- Connects one end of a row of four AA cells to a lead in a toy; 120,000 a year.
- Datum: the cell's axis where it meets the bay's end wall.
- Bay floor: 7.65 from the axis and 1.8 thick. A slot 3.9 x 1.1 passes through it against the end wall.
- Two ribs stand 6.8 apart, centred on the axis, and reach 1.1 out from the end wall at the height of the axis. A cell's 1 mm button must touch the contact between them; the flat end of a reversed cell must not.
- One of the two contacts in each toy takes a soldered coil spring, 4.6 in outside diameter.
- Lead: 28 AWG, soldered on the far side of the floor.
- Current: 0.7 A running, 1.4 A with the motor stalled.
- The contact must not shift when cells are changed.

The contact's thickness decides whether a reversed cell is kept off. With 0.5 mm sheet the ribs stand 0.6 mm proud, so a 1 mm button reaches the plate and a flat end does not, as long as the plate lies against the end wall.

Brass carries the current, stamps cleanly and takes solder. Nickel plating keeps the face bright. At 120,000 a year a stamping die is the natural process.

The plate is 6.4 mm wide, which leaves 0.2 mm to each rib, and 12 mm high, enough for button or spring. A tag 3.5 mm wide passes through the slot and is folded over by 60 degrees behind the floor. That keeps the contact from being lifted out without a screw or glue, but does not keep it against the end wall. The slot leaves the 0.5 mm tag 0.6 mm of play, as much as the ribs stand proud, and a plate without barbs can also lean, so with the cell out it can come forward and then touch a reversed cell. The plate therefore has a barb on each side at the height of the cell's axis. The two are 7.3 mm across, which is 0.25 mm into each rib, less about 0.1 mm where the ribs' draft widens the gap. The plate is held against the end wall while it is pushed in, so that the barbs cut their grooves there; the wall above and below them then keeps it from leaning. The 4 mm beyond the bend has a 1.2 mm eye, through which the lead is hooked before soldering, so the solder does not carry the pull alone. Corners have a 0.4 mm radius, except on the barbs, which are sharp.

The model, in FreeCAD:

```python
"""End contact. The origin is the cell's axis at the end wall, with the bay's floor toward +Y and the cell toward +Z.

BAY_FLOOR, DOOR_SEAT and CELL_H are measured from the torso's parting; only the distances between them count here.
"""

import math
import FreeCAD as App
import Part
from FreeCAD import Vector

WALL = 1.8


def across(*corners):
    """The corners and their mirror images about the centre plane."""
    return (*corners, *((-c[0], *c[1:]) for c in corners[::-1] if c[0]))


BAY_FLOOR = -15.3
DOOR_SEAT = -30.6
CELL_H = (BAY_FLOOR + DOOR_SEAT) / 2
CONTACT_T = 0.5
CONTACT_H = 15
CONTACT_W = 6.4
CONTACT_BAR = 3
CONTACT_BARB = 7.3  # across the two barbs, which bite into the ribs and keep the plate against the end wall
CONTACT_R = 0.4
TAG_W, TAG_L, TAG_FOLD, TAG_EYE_D = 3.5, 4, 60, 1.2  # each tag passes the bay's floor, and is folded over behind it
TAG_BEND_AT = BAY_FLOOR + WALL - CELL_H - 0.35
TAG_END = TAG_BEND_AT + math.radians(TAG_FOLD) * 1.5 * CONTACT_T + TAG_L  # in the flat blank
TAG_EYE = (0, TAG_END - TAG_W / 2)
CONTACT_LEG = across((CONTACT_W / 2, CONTACT_BAR - CONTACT_H / 2), (CONTACT_W / 2, CONTACT_H / 2), (TAG_W / 2, CONTACT_H / 2), (TAG_W / 2, TAG_END))
END_OUTLINE = CONTACT_LEG
END_BARBS = across((CONTACT_BARB / 2, -0.5), (CONTACT_BARB / 2, 0.5), (CONTACT_W / 2, 1.5))  # ramped toward the floor, square behind


def plate(corners):
    points = [Vector(x, y, 0) for x, y in corners]
    return Part.Face(Part.makePolygon(points + points[:1])).extrude(Vector(0, 0, CONTACT_T))


def contact_blank(outline, barbs, eyes=()):
    contact = plate(outline)
    contact = contact.makeFillet(CONTACT_R, [e for e in contact.Edges if e.BoundBox.ZLength > CONTACT_T / 2])
    contact = contact.fuse(plate(barbs))  # after the fillet, so that they stay sharp
    for x, y in eyes:  # the lead is hooked through and soldered
        contact = contact.cut(Part.makeCylinder(TAG_EYE_D / 2, CONTACT_T + 2, Vector(x, y, -1)))
    return contact.removeSplitter()


TAG_AXIS = (Vector(0, TAG_BEND_AT, 2 * CONTACT_T), Vector(1, 0, 0))
TAG_FOLDED = App.Placement(TAG_AXIS[0], App.Rotation(TAG_AXIS[1], TAG_FOLD)) * App.Placement(Vector(0, TAG_L - TAG_END, -2 * CONTACT_T), App.Rotation())  # takes a tag from the blank to where it is folded
blank = contact_blank(END_OUTLINE, END_BARBS, [TAG_EYE])

tag = blank.common(Part.makeBox(2 * CONTACT_W, 2 * TAG_L, CONTACT_T + 2, Vector(-CONTACT_W, TAG_END - TAG_L, -1)))
contact = blank.common(Part.makeBox(2 * CONTACT_W, TAG_BEND_AT + CONTACT_H, CONTACT_T + 2, Vector(-CONTACT_W, -CONTACT_H, -1)))
end = max(contact.Faces, key=lambda f: f.CenterOfMass.y)
bend = end.revolve(*TAG_AXIS, TAG_FOLD)

result = contact.multiFuse([bend, tag.transformed(TAG_FOLDED.toMatrix())]).removeSplitter()
Part.show(result)
```
